- Carries a lever's quarter turn into the ball of a vacuum valve, through a sealed neck.
- Heights are from the ball's centre, along the stem axis.
- Ball: a slot 2.6 mm wide, with its floor at 4.8 mm. The ball chamber is 15 mm wide.
- Neck: a 6 mm bore up to 8.5 mm. There lies a 0.5 mm thrust washer, 7.9 mm across with a 6.1 mm bore.
- Packing: a PTFE ring, 8.25 x 6 x 1.5 mm, pressed down by a gland with a 6.1 mm bore that ends at 15.8 mm.
- Lever: 2.5 mm thick, underside at 16 mm, with a 6.1 mm hole that has flats 4.1 mm apart. An M6 lock nut (ISO 7040) holds it. Slot and flats both lie across the lever.
- Turning takes 0.7 N m. A 100 N push toward the pipe at the lever's tip, 64.5 mm out, bends the stem.
- Atmosphere presses it inward; the inside is at 20 mbar.
- 40,000 a year, two per product.

At 20.7 mm long the stem cannot pass through a 15 mm chamber, so it goes in from above. An 8 mm collar, 0.7 mm thick, then rests on the thrust washer. It stops the atmosphere from pushing the stem onto the ball, and the packing seals against its upper side.

Every diameter shares one axis, so it is turned from bar, with two pairs of flats milled. The bar is 17-4 PH stainless steel, bought already aged to H1025, so no heat treatment follows that could move the sizes.

The tang is 2.5 mm thick, for 0.1 mm of play in the slot, and ends 0.2 mm above the slot's floor so that it never presses the ball down. Turning loads it to about 700 N mm ÷ 9.2 mm³ = 76 MPa in shear.

The upper flats are 4 mm apart and begin at 16 mm. The steps they leave carry the lever, and the nut clamps it there, clear of the gland.

The weak point is a push toward the pipe at the lever's tip: 6,450 N mm ÷ 21 mm³ = 307 MPa in the shank, and the flats are thinner: 6,450 N mm ÷ 13.7 mm³ = 471 MPa. Half-hard C360 brass yields at about 310 MPa, so a brass stem of these sizes would bend under this push, with the flats about 50% over yield. That is why the bar is 17-4 PH: aged to H1025 it yields at about 1,000 MPa, 2.1 times the stress in the flats.

CAD program (CadQuery, mm):

```python
"""Valve stem, of 17-4 PH stainless steel aged to H1025: brass would bend at the upper flats."""

import cadquery as cq

NECK_D = 11
STEM_D = 6
STEM_TOP = 25.7
STEM_PLAY, STEM_AF, TANG_W, TANG_Y = 0.04, 4, 2.5, (5, 7.2)
COLLAR_D = 8
COLLAR_Y = (9, 9.7)
LEVER_Y = 16
STEM_FOOT = [(STEM_D - 0.6, TANG_Y[0]), (STEM_D - STEM_PLAY, TANG_Y[0] + 0.3), (STEM_D - STEM_PLAY, COLLAR_Y[0]),
             (COLLAR_D, COLLAR_Y[0])]
STEM_HEAD = [(COLLAR_D, COLLAR_Y[1]), (STEM_D, COLLAR_Y[1]), (STEM_D, STEM_TOP - 0.7), (STEM_D - 1.4, STEM_TOP)]


def flats(across, low, high):
    """Cuts two flats, facing x, on a part that stands along y."""
    return (
        cq.Workplane("XY")
        .pushPoints([(side * (across + NECK_D) / 2, (low + high) / 2) for side in (-1, 1)])
        .box(NECK_D, high - low, NECK_D)
    )


stem = (
    cq.Workplane("XY")
    .polyline([(0, TANG_Y[0])] + [(d / 2, at) for d, at in STEM_FOOT + STEM_HEAD] + [(0, STEM_TOP)])
    .close()
    .revolve(360, (0, 0, 0), (0, 1, 0))
    .cut(flats(TANG_W, *TANG_Y))
    .cut(flats(STEM_AF, LEVER_Y, STEM_TOP))
)

result = stem
```
